Under the lowest tray of a delivery robot a flat metal lid closes an opening over the controller board, and soup spilt there must stay out. The opening is 126 × 86 mm with 3 mm corners, in a level ledge. Four bosses of 5.8 mm diameter, at ±74 and ±54 mm from the opening's centre, hold the 160 × 120 mm lid 2 mm above the ledge. The lid is taken off now and then for service. One goes into each robot, 2,000 a year.

The bosses fix the gap at 2 mm whatever the screws' torque, so the foam only has to fill it: 3 mm thick, it is squeezed by a third. It is self-adhesive and stays on the ledge when the lid comes off.

The window matches the opening, 126 × 86 mm. A width of 6 mm brings the outside to 138 × 98 mm, and its rounded corners stay about 8 mm clear of the bosses. The screws thus lie outside the seal, and water that follows their threads stays on the wet side. The ring has constant width, with 9 mm outer corners round the 3 mm inner ones. A steel-rule die cuts window and outline in one stroke.

The part in build123d (millimetres):

```python
"""Lid gasket. It keeps spills on the body's floor off the controller; the lid's screws lie outside it."""

import math
from build123d import *

LID_OPENING = (63, 43)
GASKET_WIDE = 6
GASKET_T = 3


def contour(points, place):
    """A closed wire through (u, v) or (u, v, corner radius); place(u, v) sets it in space."""
    corners = []
    for before, here, after in zip(points[-1:] + points[:-1], points, points[1:] + points[:1]):
        at, radius = Vector(here[:2]), here[2] if len(here) > 2 else 0
        if radius <= 0:
            corners.append([at])
            continue
        back, on = (Vector(before[:2]) - at).normalized(), (Vector(after[:2]) - at).normalized()
        half = math.acos(back.dot(on)) / 2
        run = radius / math.tan(half)
        corners.append([at + back * run, at + (back + on).normalized() * (radius / math.sin(half) - radius), at + on * run])
    corners = [[Vector(place(p.X, p.Y)) for p in corner] for corner in corners]
    edges = []
    for corner, following in zip(corners, corners[1:] + corners[:1]):
        if len(corner) == 3:
            edges.append(Edge.make_three_point_arc(*corner))
        if (following[0] - corner[-1]).length > 1e-6:
            edges.append(Edge.make_line(corner[-1], following[0]))
    return Wire(edges)


def inset(points, by):
    """An anticlockwise contour, moved inward."""
    moved = []
    for before, here, after in zip(points[-1:] + points[:-1], points, points[1:] + points[:1]):
        a, b = (Vector(here[:2]) - Vector(before[:2])).normalized(), (Vector(after[:2]) - Vector(here[:2])).normalized()
        shift = Vector(-a.Y - b.Y, a.X + b.X) * (by / (1 + a.dot(b)))
        radius = here[2] - math.copysign(1, a.cross(b).Z) * by if len(here) > 2 and here[2] else 0
        moved.append((here[0] + shift.X, here[1] + shift.Y, radius and max(radius, 0.5)))
    return moved


def oblong(half_u, half_v, radius, u=0, v=0):
    return [(u + a * half_u, v + b * half_v, radius) for a, b in ((1, -1), (1, 1), (-1, 1), (-1, -1))]


def at_z(z):
    return lambda x, y: (x, y, z)


def flat(points):
    return Face(contour(points, at_z(0)))


GASKET_INSIDE = oblong(*LID_OPENING, 3)
GASKET_OUTSIDE = inset(GASKET_INSIDE, -GASKET_WIDE)

with BuildPart() as gasket:
    with BuildSketch():
        add(flat(GASKET_OUTSIDE))
        add(flat(GASKET_INSIDE), mode=Mode.SUBTRACT)
    extrude(amount=GASKET_T)

result = gasket.part
```
